Please design the board under the level top of our figure's artificial rock. The rock is a thin plastic shell, glued on top of it, and an 80 kg adult may step anywhere on the level part. That part spreads over about x −540 to 405, y −343 to 307.

x runs forward and y left, from the base's datum. Two steel seats carry the board: x −495 to −290, y −180 to −120, and x −195 to 10, y 120 to 180. Four 20 mm square posts end at the same height, at (−475, 0), (−140, −150), (155, −150) and (300, 150). The shell's underside is 9 mm above them, and 12 mm under three slabs that stand 3 mm out of the level top.

A leg's foot plate passes down to each seat, centred on (−420, −150) and (−120, 150). It is a 36 mm radius round the leg, tapering forward to 91 mm. Each seat has M5 threads 58 mm behind and 114 mm ahead of the leg. Indoor use, 40 a year.

With 9 mm between the seats and the shell, the board is 9 mm birch plywood, routed in one piece. It is stiff for its weight and takes glue well, and a router needs no tool for 40 boards.

The outline spreads about 910 × 618 mm to back the level top, all but a rim of up to some 35 mm, with 25 mm corners. That rim misses the need: a foot at the edge bears partly on the bare shell. The outline must grow to within 10 mm of the level top's edge. The longest overhang from the line of the supports is 143 mm, beside the right seat. The level top runs 20 mm farther out there, and a shoe's middle stays some 40 mm inside its edge, so 800 N acts on about 123 mm: 98 N m. Of a 300 mm strip the foot plate's window takes 70 mm at the seat's edge, and the other 230 mm bear 32 MPa. That is about all that birch plywood stands across its face grain, and too much for many softwood boards. Along the grain birch stands about 45 MPa, so the face grain must run along y. I want a load test because the strip width is a guess.

Two windows follow the foot plates with 1 mm of clearance, so the legs bolt to steel and never squeeze the wood. Four countersunk M5 screws hold the board to the seats, their heads sunk so that the shell lies flat. Under the three slabs the shell clears the board by 3 mm, and gives that much underfoot before it rests on the wood. Three pieces of 3 mm plywood, glued to the board there, must fill the gaps.

CAD program (FreeCAD, mm):

```python
"""Rock deck. It lies on the seats and four posts, and carries the rock's level top, and whoever steps on it."""

import math
import FreeCAD as App
import Part
from FreeCAD import Vector

ROCK_TOP = 178
TRACK = 150  # each leg from the middle
RIGHT_POST_X, LEFT_POST_X = -420, -120
FEET = [Vector(RIGHT_POST_X, -TRACK, ROCK_TOP), Vector(LEFT_POST_X, TRACK, ROCK_TOP)]
ROCK_WALL = 3.2
ROCK_DECK = [(-500, -215), (-380, -298), (-250, -292), (118, -200), (305, -45), (360, 145), (185, 270), (-270, 195), (-500, 12)]
DECK_BOARD, DECK_CORNER, DECK_SCREW, DECK_SCREWS = 9, 25, 5, (-58, 114)  # two screws into each seat
SEAT_TOP = ROCK_TOP - ROCK_WALL - DECK_BOARD
FOOT_PLATE = 36


def belt(*circles):
    """An outline that runs anticlockwise round circles (x, y, radius); a negative radius is a hollow corner, 0 a sharp one."""
    def point(circle, angle):
        x, y, r = circle
        return Vector(x + r * math.cos(angle), y + r * math.sin(angle), 0)

    following = circles[1:] + circles[:1]
    angles = []
    for (ax, ay, ar), (bx, by, br) in zip(circles, following):
        span = math.hypot(bx - ax, by - ay)
        angles.append(math.atan2(by - ay, bx - ax) - math.acos((ar - br) / span))

    edges = []
    for i, (a, b) in enumerate(zip(circles, following)):
        start, end = angles[i - 1], angles[i]
        if a[2]:
            turn = (end - start) % math.copysign(2 * math.pi, a[2])
            edges.append(Part.Arc(point(a, start), point(a, start + turn / 2), point(a, end)).toShape())
        edges.append(Part.LineSegment(point(a, end), point(b, end)).toShape())
    return Part.Face(Part.Wire(edges))


def rock_openings():
    """Seen from above: a window for each foot plate."""
    return [foot_plate_outline(1).translated(place - Vector(0, 0, ROCK_TOP)) for place in FEET]


def deck_screws():
    return [place + Vector(x, 0, -ROCK_WALL) for place in FEET for x in DECK_SCREWS]


def plate(outline, thickness, windows=()):
    """A flat plate with its underside on z = 0, here the top of the seats."""
    up = Vector(0, 0, thickness)
    blank = outline.extrude(up)
    for window in windows:
        blank = blank.cut(window.extrude(up))
    return blank


def foot_plate_outline(grow=0):
    return belt((0, 0, FOOT_PLATE + grow), (80, -13, 11 + grow), (80, 13, 11 + grow))


deck = plate(belt(*((x, y, DECK_CORNER) for x, y in ROCK_DECK)), DECK_BOARD, windows=rock_openings())
head = 1.12 * DECK_SCREW
for place in deck_screws():
    top = place - Vector(0, 0, SEAT_TOP)
    deck = deck.cut(Part.makeCylinder(DECK_SCREW / 2 + 0.25, DECK_BOARD + 2, Vector(top.x, top.y, -1)))
    deck = deck.cut(Part.makeCone(0, head, head, top - Vector(0, 0, head)))  # 90 degree countersink

result = deck
Part.show(result)
```
